- Guides the tail of a square tube that slides inside a larger one, in the telescopic boom of an underwater grabber.
- Datum: the boom's centreline. The inner tube's faces lie at 70 mm and its wall is 8 mm thick. The outer tube's inside faces lie at 77 mm.
- Two buttons on each of the four faces, each at a 20 mm hole through the inner tube's wall.
- Both tubes are hard-anodised aluminium and must not touch.
- Load: 5 kN on each of two buttons with the boom run out and 181 kg in the jaw.
- Slides 368 mm at about 70 mm/s, wet with seawater, never greased.
- 80 a year.

There are nominally 7 mm between the tubes, but extruded tube of this size scatters by about 1 mm either way on each tube's width. With the outer tube 1 mm narrow and the inner one 1 mm wide, the 7 mm shrink to 6 mm, and a head made 6.6 mm thick for the nominal gap would jam by 0.6 mm; the other way round they grow to 8 mm. So each pair of tubes is measured before its buttons are made, after anodising and where the buttons run. The heads are turned to the measured gap, half the difference of the two widths, less 0.4 mm of play, which makes them 5.6 to 7.6 mm thick. The gap may differ between the two ways across, so each way has its own four buttons, and their sizes are kept with the boom's papers for spares. The program takes the two measured widths; with the nominal 154 and 140 mm, which stand in it here, the head is 6.6 mm thick. Acetal runs on the anodised face without grease and hardly swells in water. The head is 30 mm across. Its flat, 28 mm inside a 1 mm chamfer, takes 5,000 / 616 = 8 MPa, which is light for acetal, and the chamfer lets it ride over grit and edges.

A screw would need a head sunk in that thin pad. Instead a 20.08 mm stem presses into the 20 mm hole, with a tapered tip to start it. The outer tube then keeps the button from coming out. The stem is 7 mm long in an 8 mm wall, so nothing stands proud inside, where hoses may lie. It is a plain turned part from bar, and a worn one is pushed out from inside.

CAD program (build123d, mm):

```python
"""Wear button. z = 0 lies on the inner tube's outer face, 70 mm from the boom's centreline; +z points to the outer tube."""

import math
from build123d import *

# Widths inside the outer tube and outside the inner one: nominal here, to be measured on each pair, each way across
OUTER_INSIDE = 154
BOOM_INNER = 140
BOOM_WALL = 8
PAD_D = 30
BUTTON_STEM = 20
PAD_GAP = 0.4
ADD = Mode.ADD


def closed(corners):
    """A face through corners, each a point or the start, middle and end of an arc."""
    edges = []
    for here, after in zip(corners, corners[1:] + corners[:1]):
        if len(here) == 3:
            edges.append(Edge.make_three_point_arc(*here))
        if (here[-1] - after[0]).length > 1e-6:
            edges.append(Edge.make_line(here[-1], after[0]))
    face = Face(Wire(edges))
    return face if face.normal_at().Z > 0 else -face


def outline(points):
    """A polygon of (u, v) or (u, v, corner radius)."""
    spots, corners = [Vector(p[0], p[1]) for p in points], []
    for k, spot in enumerate(spots):
        radius = points[k][2] if len(points[k]) > 2 else 0
        back, on = (spots[k - 1] - spot).normalized(), (spots[(k + 1) % len(spots)] - spot).normalized()
        half = math.acos(max(-1, min(1, back.dot(on)))) / 2
        if radius:
            leg = radius / math.tan(half)
            corners.append((spot + back * leg, spot + (back + on).normalized() * (radius / math.sin(half) - radius), spot + on * leg))
        else:
            corners.append((spot,))
    return closed(corners)


def spin(profile, mode=ADD):
    """Revolves a profile of (radius, z) about z."""
    revolve(Plane.XZ * outline(profile), Axis.Z, mode=mode)


PAD_T = (OUTER_INSIDE - BOOM_INNER) / 2 - PAD_GAP

stem = (BUTTON_STEM + 0.08) / 2
with BuildPart() as button:
    spin([(0, 1 - BOOM_WALL), (stem - 0.7, 1 - BOOM_WALL), (stem, 2 - BOOM_WALL), (stem, 0), (PAD_D / 2, 0), (PAD_D / 2, PAD_T - 1), (PAD_D / 2 - 1, PAD_T), (0, PAD_T)])

result = button.part
```
